Job: a horizontal member along each side of a cart's frame, two per cart and 300 a year. It ties two posts together and carries the deck.

The posts are welded steel tubes, 50 mm square with 5 mm walls, and stand 390 mm apart between their faces. Measure from the first post's face. Two cross rails, each 50 mm wide, meet the member's inner side at 145 and 305 mm. They overlap it by 25.5 mm in height, measured down from its top. One side of the cart has a door, which shuts against the member's outer side. At 345 mm the tongue of its latch turns up behind the inner side, and reaches 15 mm above the member's underside. The latch can be set to grip 48 to 52 mm.

A person standing on the deck can put 1,000 N on one rail close to its end. The first cross rail also steadies the column of a robot arm, which can push each of these members lengthwise with about 1,100 N. The frame is coated after welding and lives in a spray booth.

This is a short beam between two posts, so a plain sawn tube will do. I take the posts' own 50 × 50 × 5 mm section in S235. The ends then meet the posts with equal walls for the weld, and the store keeps one size of bar. The tube's upright walls stand over the posts' round edges, where a gap opens from 0.4 mm inside to 7.5 mm outside. The weld must fill it, flush with the tubes' sides. Below the tube's 7.5 mm corner radius, the flat side still gives the cross rails 18 mm to be welded to.

Strength is no issue. With 1,000 N at the first rail, the moment is 1,000 × 145 × 245 / 390 = 91 N m, which makes about 8 MPa. The column's push adds 1,100 / 857 = 1.3 MPa.

The length is the posts' distance, 390 mm, with square cuts. There are no holes, since posts and rails are welded on and the latch's tongue only hooks behind the tube. The 50 mm width suits its grip, and above the corner radius it bears on 15 - 7.5 = 7.5 mm of flat side.

CAD program (build123d, mm):

```python
"""Sill."""

from build123d import *

CART_L = 900
CORNER = 25
STEP_X = -10
TUBE = 50
TUBE_WALL = 5
TUBE_R = 7.5
END_X = CART_L / 2 - CORNER - TUBE / 2
MID_X = STEP_X + CORNER + TUBE / 2
SILL_L = MID_X + END_X - TUBE


def half_section(*corners):
    """Half the section of a round piece from (diameter, z, edge): an edge over 0 is a chamfer, under 0 a radius."""
    with BuildSketch(Plane.XZ) as section:
        with BuildLine():
            Polyline(*[(c[0] / 2, c[1]) for c in corners], close=True)
        make_face()
        for d, z, edge in (c for c in corners if len(c) == 3):
            corner = section.vertices().sort_by_distance((d / 2, z, 0))[0]
            chamfer(corner, edge) if edge > 0 else fillet(corner, -edge)
    return section.sketch


def tube_section(size, wall, r):
    with BuildSketch() as section:
        RectangleRounded(size, size, r)
        RectangleRounded(size - 2 * wall, size - 2 * wall, r - wall, mode=Mode.SUBTRACT)
    return section.sketch


def cutter(*steps):
    """The room of a hole below z = 0, from (diameter, depth) down its wall."""
    with BuildPart() as room:
        revolve(half_section((0, 1), (steps[0][0], 1), *[(d, -z) for d, z in steps[1:]]), Axis.Z)
    return room.part


def plain(d, depth):
    return cutter((d, 0), (d, depth), (0, depth))


def holes(room, places):
    """Sinks that hole at each place; a place's +z points out of the metal."""
    with Locations(*places):
        add(room, mode=Mode.SUBTRACT)


def make_frame_tube(length, *patterns):
    """Square tube along z; each pattern is a thread and its places."""
    with BuildPart() as tube:
        extrude(tube_section(TUBE, TUBE_WALL, TUBE_R), amount=length)
        for m, places in patterns:
            holes(plain(m, TUBE_WALL + 1), places)
    return tube.part


result = make_frame_tube(SILL_L)
```
